- Backs a toothed belt where it is clamped to an arm's slide, so that the belt can lift the arm's second stage.
- Datum: the belt's smooth back, at the middle of the clamped length.
- Belt: 16 mm wide, upright, in tension; the clamped part must lie flat.
- Toothed clamp plate on the other side: 35 mm wide, 60 mm high, drawn up by four M4 screws on 24 x 40 mm.
- Slide: a milled aluminium block whose flat face lies 6.35 mm behind the belt. It spans from 9 mm below to 16.4 mm above the datum and can be tapped.
- Pull along the belt: 350 N when the arm stops hard, plus pretension.
- 600 a year.

The space between belt and slide is 6.35 mm, a stock thickness of flat bar. So the piece is a length of 6061-T6 bar, 34.9 x 60 mm, that needs no milling on its faces and matches the clamp plate in front.

It is fixed first, by two M5 screws into the slide. Their heads reach under the belt, so they are countersunk flush and the belt stays flat. They sit 3.7 mm above the middle, at half the height of the slide's face.

The four M4 threads for the clamp go right through. At 20 mm above and below the middle they miss the slide's face, so the screws can run through without bottoming. Across the belt they are 24 mm apart, which leaves 2 mm between thread and belt edge.

Sawing, drilling and tapping finish it, then anodising.

The model, in OpenSCAD:

```openscad
// Clamp back.
//
// Origin in the middle of the bar, 3.175 mm behind the belt's smooth back; y runs up along the belt and z toward the slide, so the belt lies on the -z face.

$fn = 96;

CLEARANCE = 5.5;  // M5
SINK_D = 11.2;  // ISO 10642 M5
TAP_D = 4;  // M4

WALL = 6.35;
INCH = 25.4;
SLIDE_Z = [4, 84];
BELT_PITCH = 10;
SLIDE_CLAMP_Z = 93;
CLAMP_TEETH = 6;
CLAMP_W = 34.925;
CLAMP_SPAN = 24;
CLAMP_L = CLAMP_TEETH * BELT_PITCH;
SINK_SPAN = 20;
SINK_Y = SLIDE_Z[1] + INCH / 2 - SLIDE_CLAMP_Z;

eps = 0.01;

function row(middle, pitch, count) =
    [for (k = [0 : count - 1]) middle + pitch * (k - (count - 1) / 2)];

module bore(d) {
    cylinder(d = d, h = WALL + 2 * eps, center = true);
}

// 90 degree sink, open to the -z face
module countersink() {
    bore(CLEARANCE);
    translate([0, 0, -WALL / 2 - eps])
        cylinder(r1 = SINK_D / 2 + eps, r2 = 0, h = SINK_D / 2 + eps);
}

difference() {
    cube([CLAMP_W, CLAMP_L, WALL], center = true);

    for (x = row(0, SINK_SPAN, 2))
        translate([x, SINK_Y, 0])
            countersink();

    for (x = row(0, CLAMP_SPAN, 2), y = row(0, 4 * BELT_PITCH, 2))
        translate([x, y, 0])
            bore(TAP_D);
}
```
